- Holds an obstacle camera, 260 g, near the top of a truck's mast, looking forward and 42° down.
- Datum: a point midway between two ears of a bracket on the mast. The camera looks along -x; y is across; z is square to both.
- Bracket: the ears' outer faces are at y = ±33. Each has two M5 nuts at x = ±8, z = 0, already set to the camera's angle. The bracket's back leaves a radius of 35 free about the datum.
- Camera: 72 wide, 38 high, 52 deep, its rear face at x = -46. Two M4 threads, 9 deep, lie at y = ±18, z = 0. A Ø11 plug stands 10 mm out of the middle of the rear face.
- The camera must be removable without losing its aim.
- Load: an accidental knock of 100 N at the camera's front.
- 400 a year.

A U of 3 mm DC01 sheet, laser-cut and bent twice, joins the two. Its web lies against the camera's rear face, and its sides pass over the ears. It is 72 mm wide outside, like the camera, and 66 inside, which fits the ears.

Two screws in each side, 16 mm apart, fix the angle by themselves. They hold it to within 1.8° either way, the play of Ø5.5 holes on M5 screws (0.5 / 16), but it can't be adjusted further. Undoing them can therefore shift the aim by up to 3.6°. For a repair, leave the cradle on its bracket and undo the camera's own two M4 screws from behind: the web then brings the aim back.

The sides run 19 mm past the datum, and the sheet is 38 mm high like the camera. The rear corners then lie 27 mm from the datum, inside the free radius of 35.

The web has Ø4.5 holes for the camera's screws and a Ø14 hole for the plug. Each side also has an upright slot, 6 x 14.

A knock of 100 N acts 98 mm from the datum. The two sides take its 9.8 N m with 9,800 / 1,444 = 7 MPa there.

CAD program (build123d, mm):

```python
"""Camera cradle."""

from build123d import *

X, Y, Z = (1, 0, 0), (0, 1, 0), (0, 0, 1)
CLEAR = {3: 3.4, 4: 4.5, 5: 5.5, 6: 6.6, 8: 9, 10: 11, 12: 13.5}  # ISO 273 clearance holes
BRACKET_T = 3
CAMERA_W = 72
CRADLE_L = 46


def at(x=0, y=0, z=0, up=Z, turn=0):
    """A place whose z axis points along up; on an upright face its y axis points to the sky."""
    across = X if abs(up[2]) == 1 else Vector(Z).cross(Vector(up))
    return Location(Plane((x, y, z), across, up)) * Rot(0, 0, turn)


def outline(*points, mode=Mode.ADD):
    """Sketches an outline through (x, y) or (x, y, radius) corners."""
    with BuildSketch(mode=Mode.PRIVATE) as face:
        Polygon(*(p[:2] for p in points), align=None)
        for x, y, r in (p for p in points if len(p) == 3):
            fillet(face.vertices().sort_by_distance((x, y, 0))[0], r)
    add(face.sketch, mode=mode)


def bent(t, r, *face):
    """Sketches a bent sheet's section: t thick to the left of the line face, with inside radius r."""
    points = [Vector(p) for p in face]
    left = [Vector(Z).cross(b - a).normalized() for a, b in zip(points, points[1:])]
    near, far = [face[0]], [tuple(points[0] + left[0] * t)[:2]]
    for p, a, b in zip(points[1:], left, left[1:]):
        q, outside = p + (a + b) * (t / (1 + a.dot(b))), a.cross(b).Z > 0
        near.append((p.X, p.Y, r + t * outside))
        far.append((q.X, q.Y, r + t * (not outside)))
    outline(*near, face[-1], tuple(points[-1] + left[-1] * t)[:2], *far[::-1])


def boss(d, start, way, length, mode=Mode.ADD):
    with Locations(at(*start, way)):
        Cylinder(d / 2, length, align=(Align.CENTER, Align.CENTER, Align.MIN), mode=mode)


def drill(d, start, way, depth):
    boss(d, start, way, depth, Mode.SUBTRACT)


CRADLE_SCREWS, CAMERA_SCREWS = [(8, 0), (-8, 0)], (-18, 18)

with BuildPart() as part:
    with BuildSketch(Plane.XY.offset(-19)):
        bent(BRACKET_T, BRACKET_T, (19, CAMERA_W / 2), (-CRADLE_L, CAMERA_W / 2), (-CRADLE_L, -CAMERA_W / 2), (19, -CAMERA_W / 2))
    extrude(amount=38)
    for u, v in CRADLE_SCREWS:
        drill(CLEAR[5], (u, -CAMERA_W / 2, v), Y, CAMERA_W)
    for y in CAMERA_SCREWS:
        drill(CLEAR[4], (-CRADLE_L, y, 0), X, BRACKET_T)
    drill(14, (-CRADLE_L, 0, 0), X, BRACKET_T)
    with BuildSketch(Plane.XZ):
        with Locations((16 - CRADLE_L, -6)):
            SlotOverall(14, 6, rotation=90)
    extrude(amount=CAMERA_W / 2, both=True, mode=Mode.SUBTRACT)

result = part.part
```
